Under a clear dome on a valve actuator, a coloured drum turns with the valve. This part covers the drum except on two opposite sides, which face along the pipe. It stands still. Heights are from the cover's top, on which the dome also stands.

- Drum: 22 mm across at the foot, tapering 2° a side, top at 11.5. It turns up to 104° and must not be touched.
- Dome, inside: 27 mm across at the foot, tapering 4° a side, ceiling at 14.
- The opening in the cover below is 23 mm across.
- The part is fitted into the dome from below and must stay there whenever the cover is lifted off.
- The drum should be visible over nearly its full height, against a dark surround.
- Dry side of the seal, daylight, -5 to 45 °C. It carries no load.
- 5,000 a year.

Since it only has to hide and frame the drum, a thin cup moulded in black ABS is enough.

The outside follows the dome's 4° taper and is 26.8 mm across at the foot. That leaves 0.1 mm a side for the glue that holds it in. Its top is at 13.4 mm, 0.6 mm under the dome's ceiling, so the stub left by a gate in the middle of the top doesn't keep the cup from seating.

With a 1.2 mm wall the inside is 24.4 mm across and 12.2 mm high. The drum turns with 1.2 mm round its foot and 0.7 mm above it.

The two windows are 17 mm wide at the foot and narrow by 4° a side up to 12 mm, just above the drum's top. They are open at the bottom, so the core that forms them pulls straight out and the mould needs no slides.

CAD program (build123d, mm):

```python
"""Beacon mask. Black cup inside the dome: the drum shows through its two windows."""

from math import radians, tan
from build123d import *

DOME_R = 15
DOME_H = 15.5
DOME_WALL = 1.5
DOME_DRAFT = 4
MASK_H = DOME_H - DOME_WALL - 0.6  # room under the dome for the stub of the mask's gate
CUT = Mode.SUBTRACT


def rounds(d, z0, z1, at=((0, 0),), taper=0, mode=Mode.ADD, plane=Plane.XY):
    """Round bosses or holes, d across at z0, that run to z1 and narrow by the taper."""
    h = abs(z1 - z0)
    base = Plane((0, 0, z0), x_dir=(1, 0, 0), z_dir=(0, 0, z1 - z0))
    one = Solid.make_cone(d / 2, d / 2 - h * tan(radians(taper)), h, base) if taper else Solid.make_cylinder(d / 2, h, base)
    add([plane * Pos(*p) * one for p in at], mode=mode)


def prism(sketch, z0, z1, taper=0, mode=Mode.ADD, plane=Plane.XY):
    """The sketch at z0, drawn to z1 and narrowing by the taper."""
    solid = Solid.extrude(Pos(0, 0, z0) * sketch.face(), (0, 0, z1 - z0))
    if taper:
        solid = solid.draft([f for f in solid.faces() if abs(f.normal_at().Z) < 0.5], Plane((0, 0, z0), z_dir=(0, 0, z1 - z0)), taper)
    add(plane * solid, mode=mode)


def mask_blank(inset=0):
    with BuildPart() as p:
        rounds(2 * (DOME_R - DOME_WALL - inset) - 0.2, 0, MASK_H - inset, taper=DOME_DRAFT)
    return p.part


with BuildPart() as p:
    add(mask_blank())
    add(mask_blank(1.2), mode=CUT)
    prism(Face.make_rect(17, 40), 0, DOME_H - DOME_WALL - 2, DOME_DRAFT, CUT)

result = p.part
```
